This piece carries a belt drive at one end of a machine base: gearbox on one side, pulley on the other. We build 80 a year.

Datum is the pulley's axis and the face that the gearbox's mount lies on, with z toward the pulley. The mount has a 47 mm spigot, 3 mm long, and four M8 screws at ±30 by ±30 mm reach through it into the gearbox. A 25 x 47 x 12 bearing follows the spigot. The pulley's 39 mm hub starts at z = 16, and its 132 mm rim turns from z = 22.3.

A steel cross member stands 97.5 mm from the axis. Its M10 screws arrive at z = 9.5, 4.3 and 30.3 mm below the axis, and reach 16 mm out of its face. The belt pulls toward it with up to 2 kN at z = 36, with 100 N m of torque. A belt clamp passes 48 mm above the axis, and the base ends 73 mm beyond it.

Everything here hangs on one bore, so a flat plate with a machined seat is enough: 6061-T6, 19.05 mm thick, laser-cut, then bored, drilled and tapped. The end that meets the cross member is cut 1 mm long and milled square to the plate's faces: a laser-cut edge that leans 0.3 mm over 19.05 mm would set the 132 mm rim 2 mm askew.

The 47 mm seat is 15 mm deep: 3 for the spigot and 12 for the bearing. The same bore therefore centres both. A 42 mm opening leaves a shoulder 4 mm thick and clears the 39 mm hub.

The four M8 screws are countersunk, because the rim turns 3.3 mm above the plate. The plate is 92 mm high, so the clamp passes 2 mm over its edge, and it ends 56 mm beyond the axis.

The belt pulls 26.5 mm off the plate's middle: 53 N m on (92 - 47) x 19.05² / 6 = 2,722 mm³ is 19 MPa. Two M10 threads run 19 mm into the end face. The screws fill 16 mm of them, 1.6 diameters, which is still enough in this aluminium.

CAD program (CadQuery, mm):

```python
"""Travel wall."""

import math
import cadquery as cq

P13 = 12.7
P19 = 19.05
PITCH = {3: 0.5, 4: 0.7, 5: 0.8, 6: 1, 8: 1.25, 10: 1.5, 12: 1.75, 16: 2, 20: 1.5}
TAP_DRILL = {3: 2.5, 4: 3.3, 5: 4.2, 6: 5, 8: 6.8, 10: 8.5, 12: 10.2, 16: 14, 20: 18.5}
CLEAR = {3: 3.4, 4: 4.5, 5: 5.5, 6: 6.6, 8: 9, 10: 11, 12: 13.5}
SUNK = 2.24  # ISO 10642 head, in diameters
LEAD_IN = 0.5
SKIM = 1  # milled off the faces that rails, blocks and the column stand on
GUIDES = {25: (23, 22, 60, 6, 9, 48, 84, 40, 5.5, (35, 35), 8),
          20: (20, 17.5, 60, 5, 8.5, 44, 77.5, 30, 4.6, (36, 32), 6),
          15: (15, 15, 60, 4, 5.3, 34, 61.4, 28, 4.3, (26, 26), 5)}
BELT_PITCH = 14
BELT_BACK = 3.9
PULLEY_TEETH = 28
PULLEY_R = round(PULLEY_TEETH * BELT_PITCH / math.tau - 1.4, 2)
BELT_R = PULLEY_R + BELT_BACK
SPIGOT, SPIGOT_BORE = 3, 42
DRIVE_BEARING = (25, 47, 12)  # 6005
SEAT_Z = SPIGOT + DRIVE_BEARING[2]
FLANGE_HOLES = [(u, v) for u in (-30, 30) for v in (-30, 30)]  # bolt circle 85
BEAM = 88.9
BEAM_Z0 = 45
CROSS_Y = (-432, 0, 432)
RAIL_SEAT = 20
RAIL_Z = BEAM_Z0 + BEAM + RAIL_SEAT
SADDLE_Z = RAIL_Z + GUIDES[25][7] - SKIM
TRAVEL_X = 1
TRAVEL_SPAN = 77 * BELT_PITCH
TRAVEL_Z = SADDLE_Z - P19 - P13 - BELT_R
TRAVEL_BOLTS = [(TRAVEL_X + P19 / 2, z) for z in (66, 92)]


def tap(body, plane, points, m, depth):
    """Blind thread, drilled three pitches deeper."""
    return (
        body.copyWorkplane(plane)
        .pushPoints(points).hole(m, depth)
        .pushPoints(points).hole(TAP_DRILL[m], depth + 3 * PITCH[m])
    )


def seat(body, d, depth):
    """A bore with its lead-in."""
    return (
        body.copyWorkplane(cq.Workplane("XY"))
        .circle(d / 2).cutBlind(depth)
        .faces("<Z").edges(cq.selectors.RadiusNthSelector(-1)).chamfer(LEAD_IN)
    )


def drive_seat(body):
    """Bearing seat and screw holes for the gearbox's mount, which lies on z = 0."""
    top = cq.Workplane("XY", origin=(0, 0, P19))
    body = body.copyWorkplane(top).hole(SPIGOT_BORE)
    body = seat(body, DRIVE_BEARING[1], SEAT_Z)
    return (
        body.copyWorkplane(top)
        .pushPoints(FLANGE_HOLES)
        .cskHole(CLEAR[8], round(SUNK * 8, 1), 90)
    )


root = TRAVEL_SPAN / 2 + CROSS_Y[0] - P19 / 2
plate = (
    cq.Workplane("XY")
    .center((root - 56) / 2, 0)
    .rect(root + 56, 92)
    .extrude(P19)
    .edges("|Z").fillet(3)
)
p = drive_seat(plate)
p = tap(p, cq.Workplane("YZ", origin=(root, 0, 0)),
        [(z - TRAVEL_Z, x - TRAVEL_X) for x, z in TRAVEL_BOLTS], 10, 19)

result = p
```
